- Two of these carry the 3 kg glass door of a vacuum coater at its right edge. The door lifts off upward.
- Datum: the pin's axis, at the hinge's mid-height.
- Door edge: a flat face 9.5 mm left of the axis, 5 to 13 in front of it, with M3 threads 9 in front, 20 above and below.
- Fixed pin: steel, 5 mm, standing 15 above mid-height, with a washer whose top is at 0.25.
- Fixed block: a knuckle 11 across below the washer; behind it a base 11 wide and 56 high, its face 7 behind the axis.
- The door must float at least 0.7 mm out and 0.3 in, so that air pressure can seat the glass. It opens at least 100° and stops against the block.
- Load: the seal's push, estimated at 560 N, plus 135 N from vent gas; a quarter is 174 N a hinge.
- Room air; 600 a year.

The door has to hang firmly, yet move in and out by itself when the chamber is pumped down. The pin therefore runs in a slot 5.1 mm wide and 6.1 long. It gives 0.75 mm of play outward and 0.35 inward, but only 0.05 to either side.

I mill the leaf from aluminium 6061-T6 and anodise it black. The pin bears on 14.75 mm of the slot: 174 N / (5 × 14.75) = 2.4 MPa. The slot ends 1 mm above the pin, so the door's weight rests on the washer.

Only the upper half has a knuckle. Below it the leaf is a 3.5 mm plate, which clears the fixed knuckle by 0.5 mm.

The knuckle's right flank is the stop. It lies 5.5 mm from the axis and meets the base's corner at 2 × atan(7/5.5) = 104°.

Two M3 screws hold the leaf. A 6 mm counterbore through the knuckle lets the upper one in from the side.

The model, in OpenSCAD:

```openscad
// Hinge leaf.

$fn = 96;
eps = 0.01;

CLEAR_3 = 3.4;  // clearance hole
SUNK_3 = 6;     // counterbore

SEAL_Y = -1;
DOOR_W = 256;
DOOR_T = 8;
GLASS_T = 15;
DOOR_BACK = SEAL_Y - GLASS_T;
DOOR_MID = DOOR_BACK - DOOR_T / 2;
HINGE_X = 137.5;
HINGE_Y = -11;
HINGE_R = 5.5;
HINGE_H = 56;
LEAF_SCREW_Z = [-20, 20];
LEAF_T = 3.5;
HINGE_GAP = 0.5;
HINGE_EYE = [5.1, 16];
DOOR_FLOAT = 0.7;
DOOR_SINK = 0.3;

edge = DOOR_W / 2 - HINGE_X;
front = DOOR_BACK - DOOR_T - HINGE_Y;
wide = HINGE_EYE[0];
deep = HINGE_EYE[1];

module block(x0, x1, y0, y1, z0, z1) {
    translate([x0, y0, z0])
        cube([x1 - x0, y1 - y0, z1 - z0]);
}

// Screw holes along X, from x0 to x1
module drill(d, x0, x1) {
    for (z = LEAF_SCREW_Z)
        translate([x0, DOOR_MID - HINGE_Y, z])
            rotate([0, 90, 0])
                cylinder(d = d, h = x1 - x0);
}

module knuckle() {
    translate([0, 0, HINGE_GAP / 2])
        linear_extrude(HINGE_H / 2 - HINGE_GAP / 2)
            union() {
                circle(HINGE_R);
                polygon([
                    [edge, front], [0, front], [HINGE_R, -8], [HINGE_R, 0],
                    [0, 0], [0, HINGE_R], [edge, HINGE_R]
                ]);
            }
}

// Slotted eye for the pin, long in y
module eye() {
    linear_extrude(deep)
        hull()
            for (y = [-DOOR_SINK, DOOR_FLOAT])
                translate([0, y])
                    circle(d = wide);
}

difference() {
    union() {
        block(edge, edge + LEAF_T, front, HINGE_R, -HINGE_H / 2, HINGE_H / 2);
        knuckle();
    }
    eye();
    drill(CLEAR_3, edge - eps, edge + LEAF_T + eps);
    drill(SUNK_3, edge + LEAF_T, edge + LEAF_T + 12);
}
```
